- Closes the rear of a 63 mm air cylinder, feeds it with air and stands on the customer's machine.
- Datum: centre of the outer face, z toward the barrel, port toward -y.
- Barrel: 87 mm square, end face at z = 14.5, bore 63 mm; M16 x 1.5 threads at (±31, ±31).
- Four screws, heads 23 mm wide and 10.6 mm high, which may not stand out of the outer face.
- O-ring 60 x 1.5 seals in the bore. Dowel 3 x 8 at (13, -41) stands 3 mm into the barrel.
- Rubber stop ring: mean diameter 36 mm, 3.7 mm high, foot 9.85 mm wide. The piston stops on it at z = 19.2 and needs 1.2 mm to sink in.
- Port G1/8 at z = 8, its face 47.5 mm from the axis, for a 13 mm fitting.
- Machine: 8 H9 centring, 4 mm deep.
- Slots for size 8 T-slot proximity switches, two on each of the three sides without the port.
- Loads: 4.7 kN at 15 bar; about 7 kN of impact, every stroke.
- 5,000 a year.

A solid extruded profile brings outline, slots and rib; turning and milling do the rest. The alloy is 6061-T6, because the heads have to sink into the plate. Pockets 11 mm deep hide them and leave only 3.5 mm underneath, which bends a little at each stroke. R0.5 at the pocket floors eases the stress there.

The spigot ends at z = 18, which gives the stop its 1.2 mm. It is 62.94 mm in diameter. Its O-ring groove has a 60.6 mm root, so the 1.5 mm cord is squeezed to 1.2 mm, by 20%. The stop ring snaps into a dovetail 2.5 mm deep and 9 mm wide at its mouth, narrower than the foot.

Air takes two 4 mm drillings: one in from the port, one down from the spigot's face at 26.5 mm radius, outside the stop ring. The port face is milled 0.2 mm off the profile's rib, for a clean seal.

The part in FreeCAD (millimetres):

```python
"""Rear cap."""

import math
import FreeCAD as App
import Part
from FreeCAD import Vector

BORE = 63
BODY_W = 87
BODY_R = 14
CAP_T = 14.5
PATTERN = 62  # square of the four corner holes
RIB_W, RIB_H, RIB_R, RIB_ROOT_R = 39, 4, 1.5, 1  # raised face that carries the port
RIB_SKIM = 0.2  # milled off the rib, for the port's sealing face
EDGE = 0.3  # broken edges
SEAM = 0.1  # the edges of the joint between cap and barrel, which closes to a hairline
LEAD = 0.5  # lead-in of seats and threads
DRILL_POINT = 140
SLOT_PITCH, SLOT_W, SLOT_MOUTH, SLOT_R = 14, 6.5, 5.3, 0.4
SLOT_FLOOR, SLOT_LIP = 38.3, 41.8  # from the bore's axis
SLOT_SIDES = (-90, 0, 90)
SPIGOT_D, SPIGOT_L = BORE - 0.06, 3.5
CAP_L = CAP_T + SPIGOT_L
RING_GROOVE_D, RING_GROOVE_W, RING_GROOVE_AT = 60.6, 1.9, CAP_T + 0.7  # 20% squeeze
RELIEF_R, RELIEF_DEPTH, RELIEF_FLARE = 12, 11, 9  # open pocket round a corner screw's head
RELIEF_ROOT_R = 0.5  # at the pocket's floor, where every stroke bends the ear under the head
SCREW_HOLE_D = 16.5
CENTRING_D, CENTRING_DEPTH = 8, 4  # H9, in the rear face
PIN_L = 8
PIN_X, PIN_Y, PIN_PROUD = 13, -41, 3  # it enters before the O-ring drags
PIN_SEAT_D, PIN_CORE_D, PIN_CORE_DEPTH = 2.98, 2.8, 6  # in the cap: drilled, then reamed 0.02 tight with a stock undersize reamer
PORT_D = 9.73
PORT_DRILL = 8.8
PORT_EDGE = 0.1  # leaves a sealing land of 1.5 at its narrowest
PORT_AT = 8  # from the cap's outer face
PORT_FACE = BODY_W / 2 + RIB_H
PORT_THREAD_L, PORT_DEPTH = 8.5, 11
AIR_D, AIR_R = 4, 26.5  # the drilling opens at this radius in the spigot's face
AIR_DEPTH = CAP_L - PORT_AT + AIR_D / 2
AIR_REACH = PORT_FACE - AIR_R + AIR_D / 2
BUFFER_R, BUFFER_W = 18, 9  # mean radius, width at the groove's mouth
BUFFER_SUNK = 2.5
BUFFER_FLANK = 76
CORNER = PATTERN / 2
CORNERS = [(-CORNER, -CORNER), (CORNER, -CORNER), (CORNER, CORNER), (-CORNER, CORNER)]
REAR_PIN = [(PIN_X, PIN_Y)]
BUFFER_SLOPE = 1 / math.tan(math.radians(BUFFER_FLANK))
X_AXIS, Z_AXIS = Vector(1, 0, 0), Vector(0, 0, 1)


def point_length(d):
    """Length of the point of a drill of diameter d."""
    return d / 2 / math.tan(math.radians(DRILL_POINT / 2))


def rounded_polygon(corners):
    """A face in the XY plane from (x, y, corner radius) corners."""
    points = [Vector(x, y, 0) for x, y, _ in corners]
    starts, ends, arcs = [], [], []
    for i, (x, y, r) in enumerate(corners):
        p = points[i]
        if not r:
            starts.append(p)
            ends.append(p)
            arcs.append(None)
            continue
        back = (points[i - 1] - p).normalize()
        ahead = (points[(i + 1) % len(points)] - p).normalize()
        half = back.getAngle(ahead) / 2
        inward = (back + ahead).normalize()
        start, end = p + back * (r / math.tan(half)), p + ahead * (r / math.tan(half))
        middle = p + inward * (r / math.sin(half) - r)
        starts.append(start)
        ends.append(end)
        arcs.append(Part.Arc(start, middle, end).toShape())
    edges = []
    for i, arc in enumerate(arcs):
        if arc:
            edges.append(arc)
        edges.append(Part.LineSegment(ends[i], starts[(i + 1) % len(starts)]).toShape())
    return Part.Face(Part.Wire(edges))


def turned(*points):
    """A solid revolved about Z, from the (radius, z) corners of its half section."""
    corners = [Vector(r, 0, z) for r, z in points]
    section = Part.Face(Part.makePolygon(corners + corners[:1]))
    return section.revolve(Vector(0, 0, 0), Z_AXIS, 360)


def hole(d, depth, lead=0.0, far_lead=0.0, drilled=None):
    """The room of a hole that runs down from z = 0, with chamfered mouths; drilled = (d, depth) goes on to a drill's point."""
    r = d / 2
    points = [(0, 0), (r + lead, 0), (r, -lead), (r, far_lead - depth), (r + far_lead, -depth)]
    if drilled:
        core, deep = drilled
        points += [(core / 2, -depth), (core / 2, -deep), (0, -deep - point_length(core))]
    else:
        points.append((0, -depth))
    return turned(*dict.fromkeys(points))


def from_above(z, places=((0, 0),)):
    """Places of holes that are cut down from a face at z."""
    return [App.Placement(Vector(x, y, z), App.Rotation()) for x, y in places]


def from_below(z, places=((0, 0),)):
    """Places of holes that are cut up from a face at z."""
    return [App.Placement(Vector(x, y, z), App.Rotation(X_AXIS, 180)) for x, y in places]


def cut_at(places, shape, room):
    """The shape with the room of a hole cut from it at each place."""
    for place in places:
        shape = shape.cut(room.transformed(place.toMatrix()))
    return shape


def body_outline(rib_h):
    """Outline of the cap's profile: a rounded square with the port rib."""
    side, rib = BODY_W / 2, RIB_W / 2
    return rounded_polygon([
        (side, side, BODY_R),
        (-side, side, BODY_R),
        (-side, -side, BODY_R),
        (-rib, -side, RIB_ROOT_R),
        (-rib, -side - rib_h, RIB_R),
        (rib, -side - rib_h, RIB_R),
        (rib, -side, RIB_ROOT_R),
        (side, -side, BODY_R),
    ])


def sensor_slot(width):
    """One T-slot in the +y face of a profile of this width, with rounded lips. It runs out well beyond the face."""
    face, under_lip = width / 2, SLOT_LIP - (SLOT_W - SLOT_MOUTH) / 2
    side = [
        (SLOT_W / 2, SLOT_FLOOR, SLOT_R),
        (SLOT_W / 2, under_lip, SLOT_R),
        (SLOT_MOUTH / 2, SLOT_LIP, SLOT_R),
        (SLOT_MOUTH / 2, face, SLOT_R),
        (SLOT_MOUTH, face, 0),
        (SLOT_MOUTH, face + SLOT_MOUTH, 0),
    ]
    return rounded_polygon(side + [(-x, y, r) for x, y, r in reversed(side)])


def sensor_slots(width):
    """All six T-slots."""
    slot = sensor_slot(width)
    return [slot.translated(Vector(x, 0, 0)).rotated(Vector(0, 0, 0), Z_AXIS, turn)
            for turn in SLOT_SIDES for x in (-SLOT_PITCH / 2, SLOT_PITCH / 2)]


def reliefs(places):
    """The pockets round the corner screws' heads, open toward their corners. They rise from z = 0 to their floors."""
    flare, flank = math.radians(RELIEF_FLARE), RELIEF_R + 3
    x0, y0 = -RELIEF_R * math.sin(flare), RELIEF_R * math.cos(flare)
    x1, y1 = x0 + flank * math.cos(flare), y0 + flank * math.sin(flare)
    sides = Part.makePolygon([Vector(x0, -y0, 0), Vector(x1, -y1, 0), Vector(x1, y1, 0), Vector(x0, y0, 0)])
    end = Part.Arc(Vector(x0, y0, 0), Vector(-RELIEF_R, 0, 0), Vector(x0, -y0, 0)).toShape()
    pocket = Part.Face(Part.Wire(sides.Edges + [end])).extrude(Vector(0, 0, RELIEF_DEPTH))
    pocket = pocket.makeFillet(RELIEF_ROOT_R, [e for e in pocket.Edges if abs(e.CenterOfMass.z - RELIEF_DEPTH) < 0.01])
    return [pocket.rotated(Vector(0, 0, 0), Z_AXIS, math.degrees(math.atan2(y, x))).translated(Vector(x, y, 0))
            for x, y in places]


def cap(screws):
    """The cap, all but its centring hole. The outer face lies on z = 0, the spigot points up."""
    r, root = SPIGOT_D / 2, RING_GROOVE_D / 2
    groove_top, floor = RING_GROOVE_AT + RING_GROOVE_W, CAP_L - BUFFER_SUNK
    mouth, foot = BUFFER_W / 2, BUFFER_W / 2 + BUFFER_SUNK * BUFFER_SLOPE
    plate = body_outline(RIB_H + RIB_SKIM).extrude(Vector(0, 0, CAP_T))
    plate = plate.makeChamfer(EDGE, [e for e in plate.Edges if abs(e.CenterOfMass.z) < 0.01])
    plate = plate.makeChamfer(SEAM, [e for e in plate.Edges if abs(e.CenterOfMass.z - CAP_T) < 0.01])
    for slot in sensor_slots(BODY_W):
        plate = plate.cut(slot.extrude(Vector(0, 0, CAP_T)))
    # The port's sealing face
    plate = plate.cut(Part.makeBox(BODY_W, RIB_H, CAP_T + 2, Vector(-BODY_W / 2, -PORT_FACE - RIB_H, -1)))
    # Spigot with its O-ring groove, and the dovetail for the buffer
    spigot = turned((0, CAP_T), (r, CAP_T), (r, RING_GROOVE_AT), (root, RING_GROOVE_AT), (root, groove_top), (r, groove_top),
                    (r, CAP_L - EDGE), (r - EDGE, CAP_L), (0, CAP_L))
    plate = plate.fuse(spigot).removeSplitter()
    plate = plate.cut(turned((BUFFER_R - foot, floor), (BUFFER_R + foot, floor), (BUFFER_R + mouth, CAP_L), (BUFFER_R - mouth, CAP_L)))
    # Corner screws
    for pocket in reliefs(screws):
        plate = plate.cut(pocket)
    plate = cut_at(from_above(CAP_T, screws), plate, hole(SCREW_HOLE_D, CAP_T - RELIEF_DEPTH, EDGE, EDGE))
    # Dowel
    plate = cut_at(from_above(CAP_T, REAR_PIN), plate,
                   hole(PIN_SEAT_D, PIN_L - PIN_PROUD, EDGE, drilled=(PIN_CORE_D, PIN_CORE_DEPTH)))
    # Port and the two drillings that lead from it into the chamber
    port = [App.Placement(Vector(0, -PORT_FACE, PORT_AT), App.Rotation(X_AXIS, 90))]
    plate = cut_at(port, plate, hole(PORT_D, PORT_THREAD_L, PORT_EDGE, drilled=(PORT_DRILL, PORT_DEPTH)))
    plate = cut_at(port, plate, hole(AIR_D, AIR_REACH, drilled=(AIR_D, AIR_REACH)))
    plate = cut_at(from_above(CAP_L, [(0, -AIR_R)]), plate, hole(AIR_D, AIR_DEPTH, EDGE, drilled=(AIR_D, AIR_DEPTH)))
    return plate.removeSplitter()


rear = cut_at(from_below(0), cap(CORNERS), hole(CENTRING_D, CENTRING_DEPTH, LEAD))

result = rear
Part.show(result)
```
